- Input pinion of a planetary gear, carried on the end of the motor's shaft.
- The shaft is 14 mm with a shoulder, which is the datum. A circlip sits 18 mm in front of it, and the pinion is held between the two.
- A key, 5 mm wide and 14 long with round ends, stands 2 mm out of the shaft from 2 to 16 mm.
- Three 24-tooth planets, module 1.25, 20°, run 30 mm from the axle and are toothed from 4.6 to 18.4 mm.
- The planets' carrier turns round the pinion with a 36 mm bore.
- Torque: 5 N m continuous, 15 N m peak, both ways, at 3,000 rpm in grease.
- It must come off for repair. 400 a year.

A centre distance of 30 mm with 24-tooth planets makes this a 24-tooth gear too, 32.5 mm over the tips, which leaves 1.75 mm inside the carrier.

The teeth are only 13 mm wide, but the key needs more. A plain hub, 24 mm across and 5 long, continues behind the teeth to the shoulder, so the key is covered over its whole length. At peak its flank sees 15,000 / 7 / (9 × 2) = 119 MPa. The hub is smaller than the tooth roots, and the hob runs out over it freely.

Each mesh takes 15 / (3 × 0.015) = 333 N, a light load for the teeth. Speed and reversals still call for hard flanks, so it is 16MnCr5, case hardened after hobbing. The bore is ground afterwards to slide on the shaft. The keyway leaves 3.8 mm below the tooth roots and 2.4 mm in the hub.

CAD program (build123d, mm):

```python
"""First sun. The shaft's shoulder lies at z = 28, and the circlip bears on the front face at z = 10."""

import math
from build123d import *

EDGE = 0.5
MODULE = 1.25
SUN_TEETH = 24
PRESSURE_ANGLE = 20
BACKLASH = 0.05
GEAR_TIP_R = MODULE * (SUN_TEETH / 2 + 1)
WASHER_T = 1
NECK_ROOT = 1
FIRST_WINDOW_Z = 9
FIRST_WINDOW_L = 15
FIRST_TEETH_Z, FIRST_TEETH_L = FIRST_WINDOW_Z + WASHER_T, FIRST_WINDOW_L - 2 * WASHER_T
SUN_BORE, SUN_HUB_R, SUN_END_Z = 14, 12, 28
SUN_KEY = (5, 14, 3, 2.3)
FIRST_SUN_OUT = [(GEAR_TIP_R, FIRST_TEETH_Z, EDGE), (GEAR_TIP_R, FIRST_TEETH_Z + FIRST_TEETH_L, EDGE), (SUN_HUB_R, FIRST_TEETH_Z + FIRST_TEETH_L, -NECK_ROOT), (SUN_HUB_R, SUN_END_Z, EDGE)]
FIRST_SUN_IN = [(SUN_BORE / 2, FIRST_TEETH_Z, EDGE), (SUN_BORE / 2, SUN_END_Z, EDGE)]


def half_section(outside, inside=None):
    """The section to revolve; without an inside it reaches the axis."""
    corners = [*outside, *reversed(inside if inside is not None else [(0, outside[0][1]), (0, outside[-1][1])])]
    with BuildSketch(Plane.XZ) as section:
        Polygon(*[corner[:2] for corner in corners], align=None)
        for radius, station, size in (corner for corner in corners if len(corner) > 2):
            corner = vertices().sort_by_distance((radius, station, 0))[0]
            chamfer(corner, size) if size > 0 else fillet(corner, -size)
    return section.sketch


def tooth_outline(module, teeth, addendum, dedendum, thinning, phase=0):
    """Involute teeth, the first centred at the angle phase; thinning is taken off each at the pitch circle."""
    pitch_r, angle = module * teeth / 2, math.radians(PRESSURE_ANGLE)
    base_r, tip_r, root_r = pitch_r * math.cos(angle), pitch_r + addendum * module, pitch_r - dedendum * module
    involute = lambda a: math.tan(a) - a
    half = lambda r: (math.pi * module / 2 - thinning) / (2 * pitch_r) + involute(angle) - involute(math.acos(min(base_r / r, 1)))
    polar = lambda r, a: (r * math.cos(a), r * math.sin(a))
    radii = [root_r + (tip_r - root_r) * k / 5 for k in range(6)]
    step = 2 * math.pi / teeth
    with BuildSketch() as outline:
        with BuildLine():
            for middle in (math.radians(phase) + k * step for k in range(teeth)):
                Spline(*[polar(r, middle - half(r)) for r in radii])
                ThreePointArc(*[polar(tip_r, middle + side * half(tip_r)) for side in (-1, 0, 1)])
                Spline(*[polar(r, middle + half(r)) for r in reversed(radii)])
                ThreePointArc(polar(root_r, middle + half(root_r)), polar(root_r, middle + step / 2), polar(root_r, middle + step - half(root_r)))
        make_face()
    return outline.sketch


def tooth_gaps(module, teeth, thinning, station):
    """What the hob takes from a blank."""
    with BuildSketch(Plane.XY.offset(station)) as gaps:
        Circle(module * (teeth / 2 + 3))
        add(tooth_outline(module, teeth, 1.1, 1.25, thinning), mode=Mode.SUBTRACT)
    return gaps.sketch


with BuildPart() as sun:
    revolve(half_section(FIRST_SUN_OUT, FIRST_SUN_IN), Axis.Z)
    extrude(tooth_gaps(MODULE, SUN_TEETH, BACKLASH, FIRST_TEETH_Z), FIRST_TEETH_L, mode=Mode.SUBTRACT)
    with BuildSketch(Plane.XY.offset(FIRST_TEETH_Z)):
        Rectangle(SUN_BORE / 2 + SUN_KEY[3], SUN_KEY[0], align=(Align.MIN, Align.CENTER))
    extrude(amount=SUN_END_Z - FIRST_TEETH_Z, mode=Mode.SUBTRACT)

result = sun.part
```
